Grippers are bolted to the end of a rental robot, and changed with every customer. This part is the face that they meet.

- Tool side: ISO 9409-1-31.5-4-M5. That is a Ø40 h8 pilot standing 6 mm free, four M5 threads on 31.5, a 5 H7 pin hole on the same circle and a 20 H7 recess.
- Robot side: a reducer output of Ø56, with six M3 threads on 48 and a Ø20 spigot 2 mm high. The fixed wrist behind it has a notch for a 4 mm key, in line with the pin hole when the axis stands at zero.
- Load: 3 kg of tool and part; peak torque 12 N m.
- No screw head may stand in the tool's way.
- Needed: 400 a year, for dry workshops.

The M5 threads will see many careless screws, so the flange is C45 steel, not aluminium. It is turned, drilled, reamed and tapped, its notch is milled, and then it is blackened.

The standard fixes the front. Behind the 6 mm pilot I put a rim of 56 by 5, as wide as the output, so the flange is 11 thick in all. The M5 threads are blind and 7 deep, which is 1.4 diameters. If they ran right through, a screw that reached more than 11 mm in would press on the reducer's output and pry the flange off its M3 screws. In a blind hole it jams at the end of the thread, and the drill's point leaves 0.8 mm of steel behind it. The head of such a screw stands off the tool and doesn't clamp it, so the robot's manual must give 7 mm as the longest reach.

The six M3 screws sit in the rim, outside the pilot. Their heads are sunk 3 deep and lie flush, with 2 mm of steel under them. Torque asks 12 / 0.024 / 0.15 / 6 = 0.6 kN of clamp each, which is little for an M3.

The 20 mm recess is bored through, so its back end also fits the output's spigot and centres the flange. Pilot and recess are turned in one chucking, so the tool runs true to the axis. A notch in the rim takes a 4 mm key to set the axis's zero.

The part in OpenSCAD (millimetres):

```openscad
// Tool flange.

$fn = 96;

HAND = 94;
LEAD = 0.5;  // lead-in of bores and spigots
ZERO_NOTCH = [4, 12, 1.5];
PITCH = 0.8;  // M5
CLEAR = 3.4;  // M3

// J6 reducer: its output is the outer ring, with a spigot
J6_ABOVE = 20;
J6_OUT_PCD = 48;
J6_OUT_SCREWS = 6;
J6_SEAT = 63;

FLANGE = 56;
FLANGE_THICK = 5;
FLANGE_GRIP = 2;
FLANGE_CHAMFER = 0.3;
SCREW_HEAD = 6;

// ISO 9409-1-31.5-4-M5; the pilot stands 6 free
TOOL_PILOT = 40;
TOOL_PCD = 31.5;
TOOL_RECESS = 20;
TOOL_PIN = 5;
TOOL_SCREW = 5;
TOOL_SCREWS = 4;
TOOL_DEPTH = 7;

J6_OUT = J6_SEAT + J6_ABOVE;
FLANGE_FACE = HAND - J6_OUT;
eps = 0.5;

module circle_of(pcd, count) {
    for (k = [0 : count - 1])
        rotate([0, 0, (180 + 360 * k) / count])
            translate([pcd / 2, 0, 0])
                children();
}

// The turned blank, a half section (radius, level)
module blank() {
    bore = TOOL_RECESS / 2;
    rim = FLANGE / 2;
    pilot = TOOL_PILOT / 2 - 0.01;
    c = FLANGE_CHAMFER;
    rotate_extrude()
        polygon([
            [bore + LEAD, 0],
            [rim - c, 0],
            [rim, c],
            [rim, FLANGE_THICK - c],
            [rim - c, FLANGE_THICK],
            [pilot, FLANGE_THICK],
            [pilot, FLANGE_FACE - LEAD],
            [pilot - LEAD, FLANGE_FACE],
            [bore + LEAD, FLANGE_FACE],
            [bore, FLANGE_FACE - LEAD],
            [bore, LEAD]
        ]);
}

// Counterbored screw hole
module output_hole() {
    translate([0, 0, -eps])
        cylinder(d = CLEAR, h = FLANGE_THICK + 2 * eps);
    translate([0, 0, FLANGE_GRIP])
        cylinder(d = SCREW_HEAD, h = FLANGE_THICK - FLANGE_GRIP + eps);
}

module zero_notch() {
    corner = ZERO_NOTCH[2];
    translate([FLANGE / 2 + 3.5, 0, FLANGE_THICK - 2])
        linear_extrude(2 + eps)
            offset(r = corner)
                square([ZERO_NOTCH[1] - 2 * corner, ZERO_NOTCH[0] - 2 * corner], center = true);
}

// Threaded hole at its nominal size, with the tap drill and its tip below
module tool_tap() {
    r = TOOL_SCREW / 2;
    drill = (TOOL_SCREW - PITCH) / 2;
    drilled = TOOL_DEPTH + 3 * PITCH;
    translate([0, 0, FLANGE_FACE])
        rotate_extrude()
            polygon([
                [0, -drilled - drill * tan(20)],
                [drill, -drilled],
                [drill, -TOOL_DEPTH],
                [r, -TOOL_DEPTH],
                [r, eps],
                [0, eps]
            ]);
}

difference() {
    blank();

    // J6 output
    circle_of(J6_OUT_PCD, J6_OUT_SCREWS) output_hole();

    zero_notch();

    // tool
    circle_of(TOOL_PCD, TOOL_SCREWS) tool_tap();  // blind, so that no long screw presses on the reducer

    // tool pin
    translate([TOOL_PCD / 2, 0, -eps])
        cylinder(d = TOOL_PIN, h = FLANGE_FACE + 2 * eps);
}
```
